The centre of a flywheel, between a steel rim and its shaft. Measure z along the shaft from the wheel's tilt axis.

- Rim: 120 mm outside, z = 4 to 16. Its seat is 96 mm across and 4 mm high, from z = 12 to 16, above a 92 mm bore. It may be heated to 200 °C for fitting.
- Shaft: 12.02 mm seat, with a 21 mm shoulder at z = -4 and a 4 x 4 x 10 mm key. An M12x1 nut, 18 mm across flats and 6 mm high, clamps from above at z = 10.
- Keep below z = 19, where the carrier's roof begins, and above z = -5.4, where the motor's windings end.
- Speed up to 5,000 rpm, drive torque 0.1 N m, and a tilting moment of 2.4 N m from the gyroscope.
- Mass belongs in the rim.
- Ten a year.

Material near the centre adds weight but little inertia, so the hub is 6061-T6 with a thin web. Bore, boss and rim seat are turned in one chucking to run true together.

The rim seat is 96.1 mm, 0.1 mm larger than the rim's. Heated by 180 °C, a steel rim opens by about 96 x 11.5e-6 x 180 = 0.2 mm and drops on freely.

The web is 4 mm thick. The weakest place is the 3 mm wall between the 34 mm boss's outside and the nut's recess. If 2.4 N m only bends that wall, it takes about 2400 / (π x 15.5) = 49 N mm per mm, or 6 x 49 / 3² = 33 MPa, which is low for this alloy. A 2 mm bevel fills the corner between boss and web.

The 12 mm bore is 14 mm long and presses on the shaft with 0.02 mm of interference. A broached keyway, 4 mm wide and 1.8 mm deep, takes the key. The nut sits in a 28 mm recess, so it ends flush at z = 16 and a socket still fits round it.

The part in CadQuery (millimetres):

```python
"""Hub."""

import cadquery as cq

BREAK, LEAD_IN = 0.3, 0.5
RIM_TOP = 16
RIM_SEAT = 96
SHRINK = 0.1
WEB, HUB_BOSS, HUB_BOTTOM, HUB_BORE, NUT_ROOM, NUT_SEAT = 4, 34, -4, 12, 28, 10
KEY = 4
KEY_IN_HUB = 1.8
WEB_BOTTOM = RIM_TOP - WEB
HUB_SECTION = [(HUB_BORE, HUB_BOTTOM, LEAD_IN), (HUB_BOSS, HUB_BOTTOM, LEAD_IN), (HUB_BOSS, WEB_BOTTOM, 2), (RIM_SEAT + SHRINK, WEB_BOTTOM, LEAD_IN), (RIM_SEAT + SHRINK, RIM_TOP, BREAK),
               (NUT_ROOM, RIM_TOP, LEAD_IN), (NUT_ROOM, NUT_SEAT), (HUB_BORE, NUT_SEAT, LEAD_IN)]


def half_section(section):
    """The corners of a turned section as (radius, height), with its chamfers cut."""
    corners, points = [cq.Vector(c[0] / 2, c[1]) for c in section], []
    for k, corner in enumerate(section):
        here, sides = corners[k], (corners[k - 1], corners[(k + 1) % len(corners)])
        points += [here + (side - here).normalized() * corner[2] for side in sides] if len(corner) > 2 else [here]
    return [(p.x, p.y) for p in points]


def turned(section):
    return cq.Workplane("XZ").polyline(half_section(section)).close().revolve(360, (0, 0, 0), (0, 1, 0))


keyway = cq.Workplane("XY", origin=(0, 0, HUB_BOTTOM)).box(
    HUB_BORE / 2 + KEY_IN_HUB, KEY, NUT_SEAT - HUB_BOTTOM, centered=(False, True, False)
)
hub = turned(HUB_SECTION).cut(keyway)

result = hub
```
